Background: the curved bumper of a cleaning robot has an infrared camera behind its middle and a line laser on each side. This part is the dark window strip across the front. Sizes are from the robot's vertical axis and the floor.

Requirements:
- It lies in a recess of the bumper, on a radius of 171.7 mm, between heights of 40 and 58.5 mm.
- Trim pieces close both ends. Their sloping edges run from 113.2 mm off the centre line at the recess's foot to 102.2 mm at its top.
- The camera looks through an aperture 22 × 12 mm, on the centre line at 50 mm. It must be covered, yet see infrared.
- The lasers shine through louvres from 65.3 to 88.3 mm off the centre line, at heights of 43.4 to 56 mm. Those stay uncovered.
- A ledge below, on a radius of 177 mm, takes flat walls. Furniture edges can still strike the strip with 0.2 J.

One piece must be a window in the middle and open in front of both lasers. Polycarbonate does it: a tinted grade passes infrared, and it survives knocks that would crack acrylic.

The band is 1.3 mm thick and 16.6 mm high, and its ends slope with the trims, 0.2 mm clear of them. It is taped into the recess, whose floor backs it up.

Each laser gets a five-sided opening, 29.5 mm wide at its foot and 13.5 mm high, which clears all its louvres. This leaves strips of only 1.5 mm below and 1.6 mm above, the weak places while the part is handled. Polycarbonate cracks from sharp notches, and sharp corners would set them right beside these strips. So the openings' corners are rounded to 0.5 mm, which still clears the louvres.

The band wraps only about 41° to each side, and the openings are cut straight fore and aft. So it leaves a polished injection mould forwards without slides. The gate is on the lower edge, 1.8 mm above the recess's foot, where its stub has room. The upper edge has only 0.1 mm.

The model, in CadQuery:

```python
"""Window band."""

import math
import cadquery as cq

RADIUS = 172.5
BAND_R, BAND_WALL, BAND_FOOT, BAND_TOP = 171.7, 1.3, 40, 58.5
WINDOW_TOP_X = 102
WINDOW_FOOT_X = 113
WINDOW_FOOT = 41.8
LASER_BEARING, LASER_Z = 27, 50


def band_shell(foot):
    outer, top = BAND_R + BAND_WALL, BAND_TOP - 0.1
    return (
        cq.Workplane("XZ")
        .polyline([(BAND_R, foot), (outer, foot + 0.05), (outer, top - 0.05), (BAND_R, top)])
        .close()
        .revolve(360, (0, 0), (0, 1))
    )


x = RADIUS * math.sin(math.radians(LASER_BEARING))
corners = [
    (x - 16.5, WINDOW_FOOT + 1.5),
    (x + 13, WINDOW_FOOT + 1.5),
    (x + 13, LASER_Z - 1),
    (x + 7, BAND_TOP - 1.7),
    (x - 11.5, BAND_TOP - 1.7),
]
# rounded, since polycarbonate cracks from sharp notches
opening = cq.Workplane("XZ").polyline(corners).close().extrude(180).edges("|Y").fillet(0.5)

ends = (
    cq.Workplane("XZ")
    .polyline([
        (-WINDOW_FOOT_X, BAND_FOOT),
        (WINDOW_FOOT_X, BAND_FOOT),
        (WINDOW_TOP_X, BAND_TOP),
        (-WINDOW_TOP_X, BAND_TOP),
    ])
    .close()
    .extrude(180)
)

band = band_shell(WINDOW_FOOT).intersect(ends).cut(opening).cut(opening.mirror("YZ"))

result = band
```
